Design the lower side cover of a tracked pool robot. It hides the track and stops the two brush rollers from leaving their open-ended notches.

Positions are given from mid-length, as height above the track's underside, and as distance out from the robot's centre plane.
- Roller heads: 19 mm across, at ±160 mm, 41.3 mm high, from 196 to 198.5 mm out.
- Round cover above: 198 mm across, centred 122 mm high; its lower half sits in this part, from 192 mm out.
- Shell edge above: 171 mm out and 125 mm high at ±106 mm, running to 189 mm out and 92 mm high at ±180 mm.
- Frame: two faces at ±40 mm, 46 mm high, 189.5 mm out; the rims of the notches, behind the roller heads, reach 195.6 mm out.
- Track: reaches 185 mm out.
- Brushes: reach ±205 mm and must touch walls first.
- Load: lifting the 10 kg robot by one brush puts about 50 N on each roller end.
- Pool water and sun; it must drain.
- 20,000 a year.

The panel lives in sun and chlorine and is a broad, shallow shell, so I mould it in ASA with 2.5 mm walls.

Its main job is at the roller heads. Each gets a socket of 20 mm bore round the 19 mm head, which leaves 0.5 mm all round: the roller turns freely, yet cannot leave its notch. The heads end at 198.5 mm, so the face swells there into two domes at 202 mm with 45° sides and two ribs inside each.

A 200 mm recess takes the 198 mm round cover. The top edge follows the shell with a 0.4 mm gap. Two 5.4 mm holes take 4.8 mm screws into the frame's faces.

The ends stop at ±193 mm, 12 mm behind the brushes, and the lower corners are rounded to 27 mm. Two slots along the bottom, at ±102 mm, let the water out, and the recess drains through the 1 mm gap round the cover. The third slot, in the middle, ends 1.6 mm below the recess, where the part is open underneath anyway; it drains nothing and can go.

The part in build123d (millimetres):

```python
"""Plain side panel: x from mid-length, y up from the track's underside, z out from the robot's centre plane.
The panel of the other side carries corner guards; this one has none."""

import math
from build123d import *

DRAFT = 1.0
TAPER = 0.7
THIN = 2.5
CLEAR = 5.4
PITCH = 6.9
BAND = 2.6
LUG = 6.0
PULLEY_TEETH, CAP_TEETH = 24, 31
PULLEY_R, CAP_R = (n * PITCH / math.tau for n in (PULLEY_TEETH, CAP_TEETH))
ROLLER_X, ROLLER_Z = 160, CAP_R + BAND / 2 + LUG
HEAD_D = 19
HEAD_Y = 196
FORK_Y = 188
PANEL_SCREW_X = 40
PANEL_SCREW_Z = 46
SHELL_Y = 171
APRON_X = 106
APRON_Z = 125
APRON_TIP_X = 180
APRON_TIP_Y = 189
COVER_Z = 122
COVER_R = 99
COVER_Y = 202
PANEL_X, PANEL_Y, PANEL_LOW, RECESS_Y = 193, 198, 17, 192
GUARD_X, GUARD_Y, GUARD_Z, GUARD_W = 185, 196.5, 37, 23
CUT = Mode.SUBTRACT


def tan(degrees):
    return math.tan(math.radians(degrees))


def both(half):
    """A whole outline from its right half."""
    return [*half, *((-p[0], *p[1:]) for p in reversed(half) if p[0])]


def oblong(u0, u1, v0, v1, radius=0):
    return [(u0, v0, radius), (u1, v0, radius), (u1, v1, radius), (u0, v1, radius)]


def centred(length, width, radius=0, u=0, v=0):
    return oblong(u - length / 2, u + length / 2, v - width / 2, v + width / 2, radius)


def outline(corners, plane=Plane.XY, grow=0.0):
    """A sketch through corners (u, v, radius), grown outward on all sides."""
    spots = [Vector(c[0], c[1]) for c in corners]
    hand = math.copysign(1, sum(a.cross(b).Z for a, b in zip(spots, spots[1:] + spots[:1])))
    runs = []
    for k, spot in enumerate(spots):
        come, go = (spot - spots[k - 1]).normalized(), (spots[(k + 1) % len(spots)] - spot).normalized()
        turn = math.atan2(come.cross(go).Z, come.dot(go))
        left = Vector(-come.Y - go.Y, come.X + go.X).normalized()
        spot -= left * (hand * grow / math.cos(turn / 2))
        if len(corners[k]) > 2 and corners[k][2]:
            radius = max(corners[k][2] + grow * hand * math.copysign(1, turn), 0.4)
            back = radius * abs(math.tan(turn / 2))
            runs.append([spot - come * back, spot + left * math.copysign(radius / math.cos(turn / 2) - radius, turn), spot + go * back])
        else:
            runs.append([spot])
    edges = []
    for run, following in zip(runs, runs[1:] + runs[:1]):
        edges += [Edge.make_three_point_arc(*run)] if len(run) > 1 else []
        edges.append(Edge.make_line(run[-1], following[0]))
    return plane * Face(Wire(edges))


def slab(corners, plane, start, end, grow=0.0, mode=Mode.ADD):
    """The outline extruded between two heights over its plane."""
    return extrude(outline(corners, plane.offset(start), grow), end - start, dir=plane.z_dir, mode=mode)


def stack(plane, sections, mode=Mode.ADD):
    """A ruled loft through (height, corners, grow)."""
    return loft([outline(corners, plane.offset(height), grow) for height, corners, grow in sections], ruled=True, mode=mode)


def prism(corners, plane, start, end, draft=DRAFT, grow=0.0, mode=Mode.ADD):
    """The outline extruded with draft: it narrows toward its end."""
    return stack(plane, [(start, corners, grow), (end, corners, grow - abs(end - start) * tan(draft))], mode)


def turned(corners, plane=Plane.XY, mode=Mode.ADD):
    """The profile (radius, height) revolved about the plane's normal."""
    return revolve(plane * outline(corners, Plane.XZ), Axis(plane.origin, plane.z_dir), mode=mode)


def pegs(spots, plane, start, end, d, draft=TAPER, mode=Mode.ADD):
    """Round bosses, or holes, of diameter d at their start, narrowing toward their end."""
    length, foot = abs(end - start), (Align.CENTER, Align.CENTER, Align.MIN)
    with Locations(*(plane.location * Location((u, v, start), (180 * (end < start), 0, 0)) for u, v in spots)):
        if draft:
            Cone(d / 2, d / 2 - length * tan(draft), length, align=foot, mode=mode)
        else:
            Cylinder(d / 2, length, align=foot, mode=mode)


def panel_top(x, out):
    """The panel's shoulder falls away from the shell's edge."""
    return APRON_Z - 0.44 * (out - SHELL_Y) - 0.335 * (x - APRON_X)


def panel_form(inset, guarded):
    notch_x = GUARD_X - GUARD_W / 2 - 0.6

    def corner(back):
        """The lower corner: notched for a guard, or round."""
        low, tip = PANEL_LOW + 3 + back, PANEL_X - back
        return [(notch_x - back, low, 2), (notch_x - back, GUARD_Z + 0.6 + back, 1), (tip, GUARD_Z + 0.6 + back, 2)] if guarded else [(tip, low, 27 - back)]

    def face(out):
        return both([(123, PANEL_LOW), (126, PANEL_LOW + 3), *corner(0), (PANEL_X, panel_top(PANEL_X, out), 40), (85, panel_top(85, out))])
    dome = [(127, PANEL_LOW + 4, 8), *corner(1), (PANEL_X - 1, 94, 39), (108, 94, 39), (108, 40, 35)]
    with BuildPart() as form:
        stack(Plane.XY, [(SHELL_Y - 3 - inset, face(SHELL_Y - 3 - inset), 0.6 - inset), (PANEL_Y - inset, face(PANEL_Y - inset), -inset)])
        for way in (-1, 1):
            prism([(way * u, v, r) for u, v, r in dome], Plane.XY, PANEL_Y - inset, COVER_Y - inset, 45 - 6 * inset, -inset)
        if inset:                               # under the round cover the recess's wall is the lower wall
            prism(oblong(-38, 38, PANEL_LOW - 4, PANEL_LOW + 14), Plane.XY, FORK_Y - 2, PANEL_Y - inset, 3, -inset)
        pegs([(0, COVER_Z)], Plane.XY, RECESS_Y - inset, COVER_Y, 2 * (COVER_R + 1 + inset), -DRAFT, CUT)
    return form.part


PANEL_RIM = both([(230, 150), (230, APRON_TIP_Y + 0.4), (APRON_TIP_X, APRON_TIP_Y + 0.4), (APRON_X, SHELL_Y + 0.4)])
PANEL_SCREWS = [(x, PANEL_SCREW_Z) for x in (-PANEL_SCREW_X, PANEL_SCREW_X)]
ROLLERS = [(-ROLLER_X, ROLLER_Z), (ROLLER_X, ROLLER_Z)]
GUARD_TONGUES = [[(x + u, GUARD_Z + v) for u, v in both([(5.4, -15.5), (6.8, -11), (6, -11), (6, 1.5)])] for x in (-GUARD_X, GUARD_X)]      # barbed


def panel_inboard(mode=Mode.ADD):
    """All that lies inboard of the panel's rim: the shell's edges above, the track below."""
    slab(PANEL_RIM, Plane.XZ, -170, 20, mode=mode)
    slab([(-20, 150), (-20, FORK_Y), (84, FORK_Y), (86, 150)], Plane.YZ, -230, 230, mode=mode)
    pegs([(0, COVER_Z)], Plane.XY, RECESS_Y - THIN, 150, 2 * (COVER_R + 3.8), -DRAFT, mode)


def panel_drains():
    for x, low in ((-102, THIN + 0.3), (0, 1.2), (102, THIN + 0.3)):
        slab(oblong(x - 5, x + 5, PANEL_LOW + low, PANEL_LOW + low + 2.2), Plane.XY, RECESS_Y + 2, COVER_Y, mode=CUT)


guarded = False

with BuildPart() as sockets:                # they keep the rollers in their notches
    pegs(ROLLERS, Plane.XY, HEAD_Y, COVER_Y, HEAD_D + 4.4, -TAPER)
    pegs(ROLLERS, Plane.XY, HEAD_Y, COVER_Y, HEAD_D + 1, mode=CUT)
with BuildPart() as room:
    add(panel_form(THIN, guarded))
    add(sockets.part, mode=CUT)
    for x, z in ROLLERS:                    # room for a roller's head
        turned([(0, HEAD_Y - 1), (HEAD_D / 2 + 0.45, HEAD_Y - 1), (HEAD_D / 2 + 0.4, HEAD_Y + 1.3), (HEAD_D / 2 - 1.3, HEAD_Y + 3), (0, HEAD_Y + 3)], Plane((x, z, 0)))
    for v in (64, 78):                      # ribs in the domes
        for way in (-1, 1):
            prism(centred(126 - v, 1.6, 0, way * 153, v), Plane.XY, COVER_Y, HEAD_Y + 1, mode=CUT)
with BuildPart() as panel:
    add(panel_form(0, guarded))
    add(room.part, mode=CUT)
    panel_inboard(CUT)
    slab(both([(30, 54, 40), (70, 92), (COVER_R - 6, 92), (COVER_R + 0.6, COVER_Z - 8), (COVER_R + 0.9, 140)]), Plane.XY, 180, RECESS_Y + 1, mode=CUT)
    for tongue in GUARD_TONGUES * guarded:
        prism(tongue, Plane.XY, GUARD_Y - THIN / 2, GUARD_Y + THIN / 2)
    pegs(PANEL_SCREWS, Plane.XY, 180, RECESS_Y, CLEAR, 0, CUT)
    panel_drains()

result = panel.part
```
